The top of a robot's thin plastic shell rests on a metal socket, around the mast. Something has to lie between them to carry the shell there and keep it from rattling.

- The mast is a 40 mm tube, and the part is slid down it from the top, over more than a metre.
- The socket's top is a flat ring, from 42 mm to 53 mm across, with a clamping lug on one side and a 2 mm slit through it.
- The shell's underside lies 3.5 mm above the socket, a few tenths less at the front. The hole in it is 42 mm.
- Load: about 13 N from the mast's covers, which stand on the shell, with an accessory hung on them, and light knocks.
- Indoor use, for the robot's life.
- One per robot, 1,000 a year.

A rattle-free seat between moulded plastic and metal calls for something that yields. I choose a flat EPDM ring, cut on a steel-rule die from 4 mm sheet. The die is cheap, and the sheet already has the thickness.

The ring is 0.5 mm thicker than the 3.5 mm gap. To squeeze solid EPDM of 60 Shore A by that much would take about 500 N (0.5 / 4 × 5 MPa × 800 mm² of socket ring). The shell, 3.5 mm of HDPE, bends at a small part of this, so it is mostly the shell that gives: its crown is lifted by nearly 0.5 mm, a few tenths more at the front, and presses back on the rubber like a spring. HDPE creeps, so this preload fades over the years, but the covers' weight stays on the ring and keeps the shell quiet.

The bore is 41 mm, so the ring slides down the 40 mm tube without dragging and still centres itself. The outside is 54 mm, which covers the socket's whole ring. The slit needs no matching feature, as the ring bridges its 2 mm.

The part in build123d (millimetres):

```python
"""Crown washer."""

import math
from build123d import *

CROWN_WASHER = (41, 54, 4)  # bore, diameter, thickness: through it the shell's crown rests on the socket
CENTRE = [(0, 0)]
CUT = Mode.SUBTRACT


def tan(degrees):
    return math.tan(math.radians(degrees))


def post(d, z0, z1, places=CENTRE, draft=0, mode=Mode.ADD, on=Plane.XY):
    """Rounds that are d across at z0 and narrow by the draft toward z1."""
    length = abs(z1 - z0)
    planes = [Plane(on.from_local_coords((x, y, z0)), x_dir=on.x_dir, z_dir=on.z_dir * (z1 - z0)) for x, y in places]
    add([Solid.make_cone(d / 2, d / 2 - length * tan(draft), length, p) if draft else Solid.make_cylinder(d / 2, length, p) for p in planes], mode=mode)


def hole(d, z0, z1, places=CENTRE, draft=0, on=Plane.XY):
    post(d, z0, z1, places, draft, CUT, on)


bore, d, t = CROWN_WASHER
with BuildPart() as washer:
    post(d, 0, t)
    hole(bore, 0, t)

result = washer.part
```
